We need the lid over the battery and electronics of a small foam drone, 2,000 a year. Crews open it by hand at every battery change. Datum: fuselage nose, centreline, wing chord plane (z 0).

- The opening starts at a wall at y 63. Its seat lies at z 24 to y 235, sinks to 16.5 at y 352, steps up to 19.5 at y 354 and sinks to 10 at y 410.
- The lid continues the fuselage: 94 wide at the seat, top at z 45 to 47 from y 70 to 240, 36 at y 355, tail end at y 401.
- A recess in the tail, 31.4 wide from y 360 to 386, has its floor at z 8. A finger notch 27 wide starts at y 390.
- Below, a battery plug reaches z 33 at y 196 to 220.
- A GPS with compass sits ahead, at y 40. Its cable leaves rearwards over the lid's front edge. Keep magnetic parts 90 mm from it.

In flight, suction lifts with about 3 N. The aircraft also stands nose-up.

The lid has to be light, follow the fuselage and come off without tools, so I mould it in bead foam as a hollow shell. The roof is 3.2 mm thick, which leaves several millimetres over the plug. The side walls are 7 mm, to give the seam a broad seat.

Three 6 x 3 mm magnets hold it to three more in the wing: two at y 125 and one in a lug at the tail. Seen from above, the front pair lies 94 mm from the compass. A 7 mm wall can't enclose a 6.1 mm pocket, so bosses 12.4 mm across carry them. Their pull against 3 N is to be tested.

The lug, 31 x 18 mm, drops into the recess with 0.2 mm at each side and 2 mm behind. With the step in the seam, it stops the lid from sliding aft when the aircraft stands on its tail. The front edge has 0.2 mm of room and a shallow dip behind the GPS.

The model, in build123d:

```python
"""Hatch."""

import functools
import math
from bisect import bisect
from itertools import accumulate
from build123d import *

DRAFT = 2  # of the foam's pockets
SEAM_DRAFT = 1  # of foam faces that meet at a seam
SEAM = 0.2  # room beside a foam cover
PLAY = 1  # between large mouldings, whose shrinkage may differ by 0.5 %; twice this at their far ends
SKIN = 3.2
FUSELAGE = [(-2, 14, -6, 10, 2.6, 2.6), (-0.5, 29, -14, 19, 3, 3), (4, 39, -21, 28, 3.4, 3.3), (14, 44.5, -27, 36, 3.8, 3.5), (35, 47.5, -32, 41, 4.2, 3.7),
            (70, 48.5, -34, 45, 4.5, 3.8), (150, 48.5, -34, 47, 4.5, 3.8), (240, 48.5, -32, 46, 4.5, 3.7), (310, 47, -26, 42, 4.2, 3.4),
            (355, 43, -18, 36, 3.8, 3), (382, 36, -12, 28, 3.2, 2.8), (395, 26, -7, 21, 2.8, 2.6), (401, 12, -3, 12, 2.4, 2.4)]
RIM = 24
HATCH_FRONT, HATCH_WALL, HATCH_ROOM = 63, 7, (76, 358)
RIM_LINE = [(235, RIM), (352, 16.5), (354, 19.5), (410, 10)]  # y, z: the seam sinks toward the tail, with a step on the way
LUG_Y, LUG, LUG_FLOOR = 375, (31, 18), 8
TAIL_HOLE_Y, TAIL_HOLE = 393, 3
LEDGE_NOTCH, FRONT_ARCH = 52, 37
MAGNET_D, MAGNET_H = 6, 3
HATCH_MAGNETS = [(40.5, 125, RIM), (-40.5, 125, RIM), (0, LUG_Y, LUG_FLOOR)]  # the hatch's latch, 90 from the compass


def slope(degrees):
    return math.tan(math.radians(degrees))


def section(y, half, bottom, top, above, below):
    """A rounded outline across the aircraft at y. Both halves lean in from the chord plane, for draft."""
    edges = []
    for high, power in ((top, above), (bottom, below)):
        lean = slope(DRAFT) * abs(high)
        turns = [k * math.pi / 400 for k in range(401)]
        rise = [math.sin(t) ** (2 / power) if 0 < k < 400 else 0 for k, t in enumerate(turns)]
        fine = [Vector((half - lean * r) * math.copysign(abs(math.cos(t)) ** (2 / power), math.cos(t)), y, high * r) for t, r in zip(turns, rise)]
        run = [0, *accumulate((b - a).length for a, b in zip(fine, fine[1:]))]
        spots = [(bisect(run, s := run[-1] * k / 12) - 1, s) for k in range(1, 12)]
        points = [fine[0], *(fine[i] + (fine[i + 1] - fine[i]) * ((s - run[i]) / (run[i + 1] - run[i])) for i, s in spots), fine[-1]]
        ways = [Vector(-lean, 0, way * high).normalized() * (run[-1] / 12) for way in (1, -1)]
        edges.append(Edge.make_spline(points, ways, parameters=list(range(13)), scale=False))
    return Wire(edges)


def faired(rows, steps, count):
    """count rows at even steps, on curves that pass through the given rows and never overshoot them."""
    rates = [[(v - u) / h for u, v in zip(a, b)] for a, b, h in zip(rows, rows[1:], steps)]
    slopes = [rates[0], *([2 * p * q / (p + q) if p * q > 0 else 0 for p, q in zip(a, b)] for a, b in zip(rates, rates[1:])), rates[-1]]
    even = []
    for i in range(count):
        s, k = i * sum(steps) / (count - 1), 0
        while k < len(steps) - 1 and s > steps[k]:
            s, k = s - steps[k], k + 1
        t, h = s / steps[k], steps[k]
        even.append([(1 + 2 * t) * (1 - t) ** 2 * a + t * (1 - t) ** 2 * h * p + t * t * (3 - 2 * t) * b + t * t * (t - 1) * h * q
                     for a, b, p, q in zip(rows[k], rows[k + 1], slopes[k], slopes[k + 1])])
    return even


def streamlined(rows, count):
    """A smooth body through count sections."""
    steps = [math.hypot(b[0] - a[0], 2 * (b[1] - a[1])) for a, b in zip(rows, rows[1:])]
    return Solid.make_loft([section(*row) for row in faired(rows, steps, count)])


@functools.cache
def fuselage():
    return streamlined(FUSELAGE, 40)


def outline(corners, radius=0.0):
    """A flat face through the corners; radius is one for all, or one for each."""
    with BuildSketch() as sketch:
        Polygon(*corners, align=None)
        for corner, r in zip(corners, radius if isinstance(radius, list) else [radius] * len(corners)):
            if r:
                fillet(sketch.vertices().sort_by_distance(corner)[0], r)
    face = sketch.sketch.face()
    return face if face.normal_at().Z > 0 else -face


def oblong(x0, x1, y0, y1, radius=0.0):
    return outline([(x0, y0), (x1, y0), (x1, y1), (x0, y1)], radius)


def disc(x, y, d):
    return Pos(x, y) * Face(Wire.make_circle(d / 2))


def drafted(face, z, height, taper):
    """The face set at z and extruded up or down; a positive taper narrows it."""
    start = Pos(0, 0, z) * (face if height > 0 else -face)
    return Solid.extrude_taper(start, (0, 0, height), taper)


def pocket(face, floor, height=45):
    """Room that opens from its floor: upward, or with a negative height downward."""
    return drafted(face, floor, height, -DRAFT)


def magnet_pockets(places, way):
    """Under (-1) or over (1) the faces at which the magnets meet."""
    return [pocket(disc(x, y, MAGNET_D + 0.1), z + way * MAGNET_H, -way * (MAGNET_H + 1)) for x, y, z in places]


def rim_line(play=0.0):
    """y and z along the hatch's seam, with its step moved forward by the play."""
    start, foot, head, end = map(Vector, RIM_LINE)
    return [(p.X, p.Y) for p in (start, foot + (start - foot).normalized() * play, head + (head - end).normalized() * play, end)]


def above_rim(gap=0.0):
    """All that lies over the hatch's seat; with a gap, the front wall leans the other way and the step has play."""
    lean = 40 * slope(SEAM_DRAFT) * (1 if gap else -1)
    with BuildPart() as room:
        with BuildSketch(Plane.YZ):
            add(outline([(HATCH_FRONT + gap, RIM), *rim_line(2 * PLAY if gap else 0), (RIM_LINE[-1][0], RIM + 40), (HATCH_FRONT + gap + lean, RIM + 40)]))
        extrude(amount=60, both=True)
    return room.part


def fuselage_lining(side, roof):
    return streamlined([(y, half - side, bottom + roof, top - roof, above, below) for y, half, bottom, top, above, below in FUSELAGE[4:-2]], 20)


def hatch_hollow(share=1.0):
    """The room under the hatch that leaves this share of its walls."""
    more = HATCH_WALL * (1 - share) / 2
    with BuildPart() as hollow:
        add(fuselage_lining(HATCH_WALL * share, SKIN * share))
        add(drafted(oblong(-55, 55, HATCH_ROOM[0] - more, HATCH_ROOM[1] + more), 10, 38, 10), mode=Mode.INTERSECT)
    return hollow.part


with BuildPart() as hatch:
    add(fuselage())
    add(above_rim(SEAM), mode=Mode.INTERSECT)
    add(hatch_hollow() - [pocket(disc(x, y, MAGNET_D + 2 * SKIN), z - 1) for x, y, z in HATCH_MAGNETS[:2]], mode=Mode.SUBTRACT)
    add(drafted(oblong(-LUG[0] / 2, LUG[0] / 2, LUG_Y - LUG[1] / 2, LUG_Y + LUG[1] / 2, 2), LUG_FLOOR, 10, -DRAFT))
    add(pocket(oblong(-LEDGE_NOTCH / 2, LEDGE_NOTCH / 2, HATCH_FRONT - 2, HATCH_ROOM[0] + 8), FRONT_ARCH, RIM - 2 - FRONT_ARCH), mode=Mode.SUBTRACT)
    add(pocket(disc(0, TAIL_HOLE_Y, TAIL_HOLE), LUG_FLOOR, 20), mode=Mode.SUBTRACT)
    add(magnet_pockets(HATCH_MAGNETS, 1), mode=Mode.SUBTRACT)
    add(drafted(oblong(-24, 24, HATCH_FRONT - 12, HATCH_FRONT + 4, 7), 41, 8, -55), mode=Mode.SUBTRACT)  # the dip behind the GPS

result = hatch.part
```
